Inside a robot's cast-iron base, two flat ribbons of cables roll back and forth round the vertical axis, up to ±165° at 160°/s, and need a smooth track on the rough floor; 500 are needed a year. The floor is ring-shaped, between walls of Ø242 and Ø354 with fillets of 6 and 8 mm at their feet, and has four M5 threads on Ø265 for this part. The lowest cables, 8 to 16 mm thick, bear on it between radii 142 and 168, and two clamps stand on it at radius 155, 150° to either side of the front, each held by two M5 screws 28 mm apart that pass into the floor.

Cable jackets rub on this part all day, dry, so I choose acetal, which is slippery and wears little. It is flat and needs no mould: cut from 3 mm sheet.

The fillets decide the width. Ø254 to Ø338 is just the flat floor between them, so the ring lies down fully, and it still reaches past the outermost cable's line of contact. The four fixing screws sit at radius 132.5, inside the track, where no cable runs over their heads. Acetal creeps under a screw's pressure, so their holes are 7.5 mm wide and take flanged steel sleeves as long as the sheet is thick. The screw tightens on steel and the flange only holds the ring down. The clamps' screws pass through four plain 5.5 mm holes. They have no sleeves and squeeze the sheet under the clamps' feet, so they lose some of their tension as it creeps; they are set with threadlocker, which keeps them from turning out.

The model, in CadQuery:

```python
"""Slide ring. The harness's loop rolls on it.
Z is the robot's vertical axis and +X its front; z = 0 is the base's underside, so the ring lies on the floor from 14 to 17."""

import math
import cadquery as cq


def polar(radius, angle, centre=(0, 0)):
    return centre[0] + radius * math.cos(math.radians(angle)), centre[1] + radius * math.sin(math.radians(angle))


def circle_of(d, count, first=0, centre=(0, 0)):
    return [polar(d / 2, first + 360 * k / count, centre) for k in range(count)]


CLEAR = {3: 3.4, 4: 4.5, 5: 5.5, 6: 6.6, 8: 9, 10: 11, 12: 13.5}
BASE_FLOOR = 14
SLIDE_RING, SLIDE_THICK, SLIDE_SCREWS = (254, 338), 3, circle_of(265, 4, 45)  # its screws lie inside the cables' track
SLIDE_SLEEVE_HOLE = 7.5
RIBBON_R = 155
CLAMP_ANGLE = 150
HARNESS_CLAMP_SPAN = 28
HARNESS_CLAMP_SCREWS = [polar(way * HARNESS_CLAMP_SPAN / 2, side * CLAMP_ANGLE + 90, polar(RIBBON_R, side * CLAMP_ANGLE)) for side in (1, -1) for way in (1, -1)]

result = (
    cq.Workplane("XY", origin=(0, 0, BASE_FLOOR))
    .circle(SLIDE_RING[1] / 2)
    .circle(SLIDE_RING[0] / 2)
    .pushPoints(SLIDE_SCREWS)
    .circle(SLIDE_SLEEVE_HOLE / 2)
    .pushPoints(HARNESS_CLAMP_SCREWS)
    .circle(CLEAR[5] / 2)
    .extrude(SLIDE_THICK)
)
```
